A robot's side brush is turned and lifted by the same motor, through this spindle. 300,000 a year.

Datum: the axis of its cross pin, z up.
- Cross pin: 2 mm steel, 13.5 long, knurled 0.2 over size where it is pressed in. It rides in a helical slot of a nylon cam round the spindle; the cam's bore is 10.2.
- Roof: 3.1 above the pin when the spindle is raised.
- Seal: grips a bought steel sleeve, bore 9.5, outside 10, 15 long, which this part carries from z −18.5 to −3.5.
- Brush: seats at z −18.8 with a hexagon stem, 6.5 across and 3.8 long. One 2.2 thread-forming screw comes up through it and ends at z −7.4.

The spindle slides 11 up and down, the lowest 0.5 to press the bristles on the floor, many times a day. Peak torque is 0.2 N m and speed 400 rpm, close to wet, gritty floors. Owners change the brush, so the screw must hold again and again.

Sliding in a nylon cam asks for a different plastic, so this is acetal. The seal would wear a groove in it, and runs on the steel sleeve instead.

Above z −3.5 the spindle is 10 across, guided in the cam. Below, it is 9.58, a press fit for the sleeve, and the step locates the sleeve's end. The top stands 2.2 above the pin, 0.9 short of the roof.

The cross hole is 1.96, so the pin's knurl bites into it and holds. A bore from the top leaves walls of 2.3 round it. At peak torque each wall carries 0.2 N m / 7.7 mm = 26 N, or about 6 MPa on the pin's width.

The hexagon socket is 6.6 across and 4 deep. It takes the torque and leaves the screw only to hold the brush up. The screw gets about 7 mm of thread, its point included.

The mould splits along the axis, so the cross hole draws with the halves. A slide at each end forms socket and bore. The gate is on the top, where nothing runs.

CAD program (build123d, mm):

```python
"""Brush spindle."""

from math import acos, cos, radians, sin, sqrt, tan
from build123d import *

DRAFT = 0.7
PILOT = {2.2: 1.7, 2.9: 2.25}      # cored holes for the thread-forming screws ST2.2 and ST2.9
SPINDLE_D = 10
SPINDLE_L = 18.8
SOCKET = 6.5
WEAR_BORE = 9.5
WEAR_TOP = -3.5


def polar(radius, angle, about=(0, 0)):
    """A point at an angle from +x."""
    return about[0] + radius * cos(radians(angle)), about[1] + radius * sin(radians(angle))


def outline(*corners):
    """A polygon; a third number at a corner is its radius."""
    edges, ends = [], []
    for before, here, after in zip(corners[-1:] + corners[:-1], corners, corners[1:] + corners[:1]):
        at = Vector(*here[:2])
        if len(here) == 2 or not here[2]:
            ends.append((at, at))
            continue
        back, ahead = (Vector(*before[:2]) - at).normalized(), (Vector(*after[:2]) - at).normalized()
        half = acos(back.dot(ahead)) / 2
        ends.append((at + back * (here[2] / tan(half)), at + ahead * (here[2] / tan(half))))
        edges.append(Edge.make_three_point_arc(ends[-1][0], at + (back + ahead).normalized() * (here[2] / sin(half) - here[2]), ends[-1][1]))
    edges += [Edge.make_line(a[1], b[0]) for a, b in zip(ends, ends[1:] + ends[:1]) if (a[1] - b[0]).length > 1e-6]
    return Face(Wire.combine(edges)[0])


def disc(radius, at=(0, 0)):
    return Face(Wire.make_circle(radius, Plane((at[0], at[1], 0))))


def slab(x0, x1, y0, y1, radius=0):
    return outline((x0, y0, radius), (x1, y0, radius), (x1, y1, radius), (x0, y1, radius))


def hexagon(across):
    return outline(*[polar(across / sqrt(3), a) for a in range(0, 360, 60)])


def edges_at(shape, z):
    return [edge for edge in shape.edges() if all(abs((edge @ t).Z - z) < 1e-4 for t in (0, 0.5, 1))]


def flared(solid, z, way, radius):
    """A solid that stands on a face at z, with a fillet round its foot."""
    box = solid.bounding_box()
    floor = prism(slab(box.min.X - 5, box.max.X + 5, box.min.Y - 5, box.max.Y + 5), z, z - way, 0)
    standing = solid.fuse(floor)
    foot = [edge for edge in edges_at(standing, z) if edge.distance_to(solid) < 1]
    return standing.fillet(radius, foot).cut(floor).solid()


def prism(sketch, z0, z1, draft=DRAFT, on=Plane.XY, root=0, tip=0):
    """The sketch at z0, extruded to z1; it narrows by the draft on the way (widens, if that is negative). root, tip: fillets at z0 and z1."""
    solids = []
    for face in sketch.faces():
        solid = Solid.extrude(Pos(0, 0, z0) * face, (0, 0, z1 - z0))
        if draft:
            sides = [f for f in solid.faces() if abs(f.normal_at().Z) < 0.5]
            solid = solid.draft(sides, Plane((0, 0, z0), z_dir=(0, 0, z1 - z0)), draft)
        if tip:
            solid = solid.fillet(tip, edges_at(solid, z1))
        if root:
            solid = flared(solid, z0, z1 - z0, root)
        solids.append(on.from_local_coords(solid))
    return solids[0] if len(solids) == 1 else Compound(solids)


def pad(sketches, z0, z1, draft=DRAFT, on=Plane.XY, mode=Mode.ADD, **fillets):
    """Extrudes one sketch or several into the part being built."""
    add([s for sketch in (sketches if isinstance(sketches, list) else [sketches]) for s in prism(sketch, z0, z1, draft, on, **fillets).solids()], mode=mode)


def pocket(sketches, z0, z1, draft=DRAFT, on=Plane.XY, **fillets):
    """Cuts from the mouth at z0 to the floor at z1."""
    pad(sketches, z0, z1, draft, on, Mode.SUBTRACT, **fillets)


def discs(diameter, places):
    return [disc(diameter / 2, at) for at in places]


def turned(*profile, at=(0, 0)):
    """A solid of revolution about z from (r, z) corners, with radii as in an outline."""
    return Pos(at[0], at[1]) * Solid.revolve(Plane.XZ.from_local_coords(outline(*profile)), 360, Axis.Z)


def pilots(size, places, z0, z1, on=Plane.XY):
    """Cored holes for thread-forming screws, from the mouth at z0."""
    pocket(discs(PILOT[size] + 0.05, places), z0, z1, 0.5, on)


def spindle_blank():
    """A lift spindle about its cross pin, with a round bore above."""
    seat = WEAR_BORE / 2 + 0.04
    add(turned((0, -SPINDLE_L), (seat - 0.3, -SPINDLE_L), (seat, 0.3 - SPINDLE_L), (seat, WEAR_TOP), (SPINDLE_D / 2, WEAR_TOP), (SPINDLE_D / 2, 2.2), (0, 2.2)))
    pocket(disc(2.7), 2.2, -5.5)
    pocket(disc(0.98), -6, 6, 0, Plane.YZ)


with BuildPart() as part:
    spindle_blank()
    pocket(hexagon(SOCKET + 0.1), -SPINDLE_L, 4 - SPINDLE_L, 0.5)
    pilots(2.2, [(0, 0)], 4 - SPINDLE_L, -5.5)

result = part.part
```
